- Keeps room light out of a photon counter's dark chamber, at the joint between a fixed deck and a lid that users take off for cleaning.
- Deck opening: 120 × 104 mm, corners R12. The seal stays on the deck when the lid comes off.
- The lid has a groove 1.5 mm deep over the deck's face. It runs from 0.4 mm inside the opening's edge to 4.2 mm outside it.
- Four hand-tightened screws pull the lid down until it touches the deck beside the groove.
- The deck reaches 55 °C. Splashes of water and 70% ethanol are possible. 200 a year.

Hand screws at four corners can't press a hard seal evenly along 440 mm, so I use soft black foam, 2 mm thick. The 1.5 mm groove squeezes it by a quarter. Foam of this kind pushes back with 10 to 20 kPa, which on about 1,300 mm² is 13 to 26 N for all four screws together.

The ring is 3 mm wide. It starts 0.4 mm outside the opening, so it doesn't hang into the lid's way, and ends 0.8 mm short of the groove's outer wall, which leaves room for placing it by hand and for the foam to spread. Its corners follow the opening.

It is laser cut from sheet in one piece, so there is no butt joint for light to find, and then stuck to the deck.

The part in CadQuery (millimetres):

```python
"""Mount gasket."""

import cadquery as cq

GASKET_T = 2
ACCESS_X = (-95, 25)
ACCESS_Y = (-52, 52)
ACCESS_R = 12


def access(grow=0):
    """The deck's opening, widened by grow on every side.

    The origin is on the photon counter's axis, 35 mm toward +X from the opening's middle.
    """
    return (
        cq.Workplane("XY")
        .center(sum(ACCESS_X) / 2, sum(ACCESS_Y) / 2)
        .rect(ACCESS_X[1] - ACCESS_X[0] + 2 * grow, ACCESS_Y[1] - ACCESS_Y[0] + 2 * grow)
        .extrude(GASKET_T)
        .edges("|Z")
        .fillet(ACCESS_R + grow)
    )


result = access(3.4).cut(access(0.4))
```
